Design the stub axle that carries one driven, overhung wheel of a pallet vehicle. It turns in a double-row taper bearing, 30 mm bore and 51 mm wide; take the bearing's outer face as datum. Outward follow a sprocket 20 mm long and a wheel hub with a seat 41 mm long, both bored 30 mm with 8 mm keyways, and an end cap that an M8 screw holds against the hub. The wheel's load, 4.56 kN at worst, acts 48 mm out, and the chain, which runs under the sprocket, pulls with up to 3 kN at 16 mm, mostly upward as the rail pushes the wheel. Inward, the bearing's housing has a lip with a 55 mm hole, and a turning shaft passes 57 mm behind the datum. The vehicles need 800 a year.

The axle is a cantilever. At the bearing's face the wheel bends it with 4.56 kN × 48 mm = 219 N m and the chain, nearly the same way, with 48 N m: 267 N m together at most. On 30 mm diameter that is 101 MPa, which C45 carries without hardening.

It is turned, and the seats are ground. The bearing seat is 30.01 mm for a press fit; beyond it the shaft drops to 29.98 mm, so sprocket and hub slide on.

A collar 40 mm in diameter and 4 mm thick stops the bearing's inner ring from behind. It turns inside the housing's lip and ends 55 mm behind the datum, 2 mm short of the passing shaft. This is why the axle is pressed in from the back and has no nut there.

One keyway for a 50 mm key serves both sprocket and hub, so they need only one milling cut. The axle ends 60 mm out, 1 mm short of the hub's seat. The screw in its M8 thread therefore clamps cap, hub, sprocket and inner ring against the collar.

The model, in CadQuery:

```python
"""Lane axle. z runs outward, and the bearing's outer face lies at z = 8."""

import cadquery as cq

HUB_BOSS_L = 8
LANE_W = 40
CAP_SUNK = 7
WHEEL_BEARING = (30, 62, 51)
RING_GRIP = 0.01
LEAD_IN = 0.5
SHAFT_D = 30
SLIP = 0.02
HOUSING_LIP_T = 4
SEAT_U = 8
AXLE_COLLAR_D = 40
KEYS = {19: (6, 6, 3.5, 2.8), 20: (6, 6, 3.5, 2.8), 30: (8, 7, 4, 3.3), 40: (12, 8, 5, 3.3)}  # DIN 6885: width, height, shaft and hub depth
LANE_KEY = 50
SPROCKET_L = 20
PITCH = {3: 0.5, 4: 0.7, 5: 0.8, 6: 1, 8: 1.25, 10: 1.5, 12: 1.75}
REAR_BEARING_U = SEAT_U - WHEEL_BEARING[2]
LANE_SEAT = HUB_BOSS_L + LANE_W - CAP_SUNK
LANE_AXLE_U = SEAT_U + SPROCKET_L + LANE_SEAT - 1


def half_section(profile):
    """The section of a turned piece, from (diameter, z) points."""
    return cq.Workplane("XZ").polyline([(d / 2, z) for d, z in profile]).close()


def shaft_profile(start, *steps, edge=LEAD_IN):
    """Steps of (diameter, end z) from start, with a lead-in on both ends."""
    points, z = [(0, start), (steps[0][0] - 2 * edge, start)], start + edge
    for d, end in steps:
        points, z = points + [(d, z), (d, end)], end
    return points[:-1] + [(d, z - edge), (d - 2 * edge, z), (0, z)]


def drill_depth(d, depth):
    return depth + 3 * PITCH[d]


def tapped_hole(d, depth, z):
    """A blind thread, into -z."""
    top = cq.Workplane("XY", origin=(0, 0, z))
    thread = top.circle(d / 2).extrude(-depth)
    core = top.circle((d - PITCH[d]) / 2).extrude(-drill_depth(d, depth))
    return thread.union(core)


def key_seat(d, z, length):
    """The outline of a closed keyway on the +X side of a shaft, at its floor."""
    w, _, depth, _ = KEYS[d]
    floor = cq.Plane(origin=(d / 2 - depth, 0, z), xDir=(0, 0, 1), normal=(1, 0, 0))
    return cq.Workplane(floor).slot2D(length, w)


LANE_KEY_U = SEAT_U + (SPROCKET_L + LANE_SEAT) / 2
THREAD_DEPTH = 18
SEAT_D = SHAFT_D + RING_GRIP
AXLE_MIDDLE = [(AXLE_COLLAR_D, REAR_BEARING_U), (SEAT_D, SEAT_U)]
LANE_AXLE = shaft_profile(REAR_BEARING_U - HOUSING_LIP_T, *AXLE_MIDDLE, (SHAFT_D - SLIP, LANE_AXLE_U))

result = (
    half_section(LANE_AXLE)
    .revolve(360, (0, 0, 0), (0, 1, 0))
    .cut(key_seat(SHAFT_D, LANE_KEY_U, LANE_KEY).extrude(SHAFT_D / 2))
    .cut(tapped_hole(8, THREAD_DEPTH, LANE_AXLE_U))
)
```
